On the back of a prosthetic hand the wearer draws a small bolt with one finger of the other hand, often wet or gloved, to free the thumb. Design the piece that the finger pushes.

Measure from the bolt's axis. The bolt is steel, 6 mm across, and slides 3.7 mm in all; a spring resists with up to 8 N. An M3 thread crosses it, square to its axis, toward the back of the hand. The palm between has a slot with round ends, 5.7 mm wide and 9.1 mm long along the bolt. From 7.2 mm outward the slot opens into a round-ended recess, 9.1 mm wide and 17.3 mm long. The slot's ends have to stop the bolt's travel through your part, and the part must keep the bolt from turning. We build 60 hands a year.

8 N is nothing for nylon, and the shape is small and rounded, so it is printed in PA12 on its flank.

The stem is round, 5.4 mm across. In a 9.1 mm slot that leaves exactly the 3.7 mm of travel, and the slot's round ends meet it over an arc instead of a corner. Its foot is hollowed to the bolt's 6 mm and reaches about 1 mm down both sides, so it sits astride and can't twist.

The button is 13 × 8.5 mm and 3 mm thick. Its underside lies 7.5 mm from the axis, 0.3 mm clear of the recess's floor, and there is 0.3 mm on each side and at both ends of the travel. Two raised ridges, 10 mm apart, give a wet or gloved finger something to push either way.

A countersunk M3 screw passes down the middle into the bolt. It makes bolt and slider one piece, and lies flush between the ridges.

The model, in FreeCAD:

```python
"""Lock slider. A ridged button; its stem sits astride the bolt, on whose axis the origin lies."""

import FreeCAD as App
import Part
from FreeCAD import Vector

SCREW_HOLE_D = 3.4
SCREW_SINK_D = 6.9
BOLT_D = 6
SLIDER_L, SLIDER_W, SLIDER_T, SLIDER_OUT, SLIDER_STEM, SLIDER_STEM_FOOT, SLIDER_RIDGE_R, SLIDER_SCREW_L = 13, 8.5, 3, 7.5, 5.4, 2, 1, 12

DOWN = Vector(0, 0, -1)
top = SLIDER_OUT + SLIDER_T

# Button
r = SLIDER_W / 2
y = SLIDER_L / 2 - r
outline = Part.Wire([
    Part.LineSegment(Vector(r, -y, SLIDER_OUT), Vector(r, y, SLIDER_OUT)).toShape(),
    Part.Arc(Vector(r, y, SLIDER_OUT), Vector(0, y + r, SLIDER_OUT), Vector(-r, y, SLIDER_OUT)).toShape(),
    Part.LineSegment(Vector(-r, y, SLIDER_OUT), Vector(-r, -y, SLIDER_OUT)).toShape(),
    Part.Arc(Vector(-r, -y, SLIDER_OUT), Vector(0, -y - r, SLIDER_OUT), Vector(r, -y, SLIDER_OUT)).toShape(),
])
button = Part.Face(outline).extrude(Vector(0, 0, SLIDER_T))

# Ridges
ridge = Part.makeCylinder(SLIDER_RIDGE_R, SLIDER_W / 2, Vector(0, 0, -SLIDER_W / 4))
ridge = ridge.rotated(Vector(0, 0, 0), Vector(0, 1, 0), 90)
ridge_y = (SLIDER_L - 3 * SLIDER_RIDGE_R) / 2
ridges = [ridge.translated(Vector(0, side * ridge_y, top)) for side in (-1, 1)]

# Stem
stem = Part.makeCylinder(SLIDER_STEM / 2, SLIDER_OUT - SLIDER_STEM_FOOT, Vector(0, 0, SLIDER_STEM_FOOT))

slider = button.multiFuse(ridges + [stem]).removeSplitter()

# Bolt
bolt = Part.makeCylinder(BOLT_D / 2, SLIDER_L, Vector(0, 0, -SLIDER_L / 2))
bolt = bolt.rotated(Vector(0, 0, 0), Vector(1, 0, 0), 90)
slider = slider.cut(bolt)

# Countersunk screw hole; at 90 degrees the sink is as deep as its radius
hole = Part.makeCylinder(SCREW_HOLE_D / 2, SLIDER_SCREW_L, Vector(0, 0, top), DOWN)
sink = Part.makeCone(SCREW_SINK_D / 2, 0, SCREW_SINK_D / 2, Vector(0, 0, top), DOWN)
slider = slider.cut(hole.fuse(sink))

result = slider.removeSplitter()
Part.show(result)
```
